Each of a drum gripper's two jaws is a box with two equal side plates. Design the side plate.

Datum: the drum's centre, x toward the tool, y across; the jaw lies at negative y. The drum's radius is 286.
- Pivot hub, 50 across, welded in at (388, -270).
- Two 25 mm pins, pressed in at (-79, -315) and (153, -287). Each carries a rocking shoe whose back is at radius 297. A shoe must stop after about 10 degrees either way. The second pin also takes the closing link.
- A bent 5 mm back sheet is welded between the plates. Its outer face runs through (-88, -337), (11, -366), (112, -380), (231, -365) and (340, -328).

There is 9 mm of room for the plate's thickness. At full air pressure the link turns the jaw with 2.15 kN m, shared by both plates. If only the far shoe touches, it takes 4.9 kN. 160 a year.

The plate is a curved beam from the pivot to the far shoe. Its outer edge follows the back sheet, so the two weld into a box, and its inner edge stays clear of the shoes.

It is laser-cut from 8 mm S355, which leaves 1 mm of the 9 mm free. With all the load on the far shoe, the worst section lies near x = 43, about 60 mm deep and crossed by a 10 mm hole. It sees 0.30 kN m, or nearly 80 MPa at the inner edge, since the hole lies toward that edge, without counting the back sheet.

Behind each shoe the inner edge has two corners at radius 301, 4 mm off the shoe's back. They stop its rocking, so no separate stops are needed.

The pin holes are reamed to 24.97 mm in line after welding, so the pins press in and stay parallel. The hub's hole has 0.2 mm of play for welding. Five 10 mm holes complete the plate, and its outline gets a 0.4 mm chamfer.

CAD program (CadQuery, mm):

```python
"""Jaw plate."""

from math import cos, radians, sin
import cadquery as cq


def polar(r, angle):
    return r * cos(radians(angle)), r * sin(radians(angle))


SIDES = (-1, 1)
WELD_PLAY = 0.2
PRESS = 0.03
EDGE_BREAK, HAND_BREAK = 0.4, 0.3  # cut edges are broken: plates on the machine; sheet, tube ends and open holes by hand
SMALL_PIN = 25
DRUM_R = 286
LINING_T = 5
SHOE_T = 6
SHOE_TURNS = (-104, -62)
SHOE_PIN_R = 325
SHOE_R = DRUM_R + LINING_T + SHOE_T
SHOE_PINS = [polar(SHOE_PIN_R, a) for a in SHOE_TURNS]
SHOE_STOPS = [[polar(SHOE_R + 4, a - 4.5 * s) for s in SIDES] for a in SHOE_TURNS]
JAW_PIVOT = (388, -270)
JAW_T = 8
JAW_HUB_D = 50
JAW_BACK = [(-88, -337), (11, -366), (112, -380), (231, -365), (340, -328)]
JAW_PLATE = [(-106, -331, 14), *JAW_BACK[1:4], (426, -299, 36), (426, -232, 36), (330, -232, 60), (290, -250, 60), (210, -270, 60), *SHOE_STOPS[1], (72, -309, 60), (-15, -314, 60), *SHOE_STOPS[0]]


def rounded_plate(corners, thickness):
    """A plate with straight sides, rounded wherever a corner has a radius."""
    plate = cq.Workplane("XY").polyline([c[:2] for c in corners]).close().extrude(thickness)
    for x, y, *radius in corners:
        if radius:
            corner = cq.selectors.NearestToPointSelector((x, y, thickness / 2))
            plate = plate.edges(corner).fillet(radius[0])
    return plate


plate = rounded_plate(JAW_PLATE, JAW_T).faces("<Z or >Z").edges().chamfer(EDGE_BREAK)
plate = (
    plate.faces(">Z").workplane(origin=(0, 0, 0))
    .pushPoints([JAW_PIVOT]).hole(JAW_HUB_D + WELD_PLAY)
    .pushPoints(SHOE_PINS).hole(SMALL_PIN - PRESS)
    .pushPoints([(43, -328), (95, -340), (97, -316), (154, -345), (208, -319)]).hole(10)
)

# both rims of the 10 mm holes, the smallest circles in the plate
result = plate.edges(cq.selectors.RadiusNthSelector(0)).chamfer(HAND_BREAK)
```
